Design the plate that a dock's pin touches to charge a robot. One robot has two, so make 100 a year.

The pin is 8 mm across, sprung, and presses with 30 N. It carries 8 A at 48 V. Taking the plate's centre as datum, the pin may land 10 mm to either side and 15 mm up or down, and it slides a little as the robot settles.

The plate lies on a flat plastic block. Behind its centre the block has a 12 mm hole, through which a 5 mm lead comes to the plate's back. The block can take M3 threads anywhere at least 12 mm from that centre. The next plate's centre is 56 mm to the side; leave at least 20 mm between the two. Upwards and downwards there are 50 mm. The room is dry and dusty.

Copper carries the current and lets the lead be brazed straight to the back. The plate is laser-cut from 3 mm sheet and countersunk. Its section of 30 x 3 = 90 mm² is far more than 8 A needs; the thickness is there for the screw heads.

The landing area sets the outline. Sideways the pin's edge reaches 10 + 4 = 14 mm, so the plate is 30 wide, which leaves 26 mm to its neighbour. Up and down the edge reaches 19 mm. The two M3 screws stand at ±26, and their countersinks begin at 22.6, so the pin always meets bare copper and never a screw socket. The heads lie flush in case it slides further. A height of 76 mm leaves 12 mm of metal beyond each screw's centre. The corners are rounded to 5 mm so that no sharp point stands out.

The model, in CadQuery:

```python
"""Charging contact."""

import cadquery as cq

CONTACT_W = 30
CONTACT_H = 76
CONTACT_T = 3
CONTACT_PITCH = 52
CLEAR = {2: 2.4, 2.5: 2.9, 3: 3.4, 4: 4.5, 5: 5.5, 6: 6.6, 8: 9}


def countersinks(body, places, m):
    """For ISO 10642 heads."""
    return body.faces(">Z").workplane(origin=(0, 0, 0)).pushPoints(places).cskHole(CLEAR[m], 2 * 1.12 * m, 90)


CONTACT_SCREWS = [(0, way * CONTACT_PITCH / 2) for way in (-1, 1)]

contact = (
    cq.Workplane("XY")
    .box(CONTACT_W, CONTACT_H, CONTACT_T, centered=(True, True, False))
    .edges("|Z")
    .fillet(5)
)
contact = countersinks(contact, CONTACT_SCREWS, 3)

result = contact
```
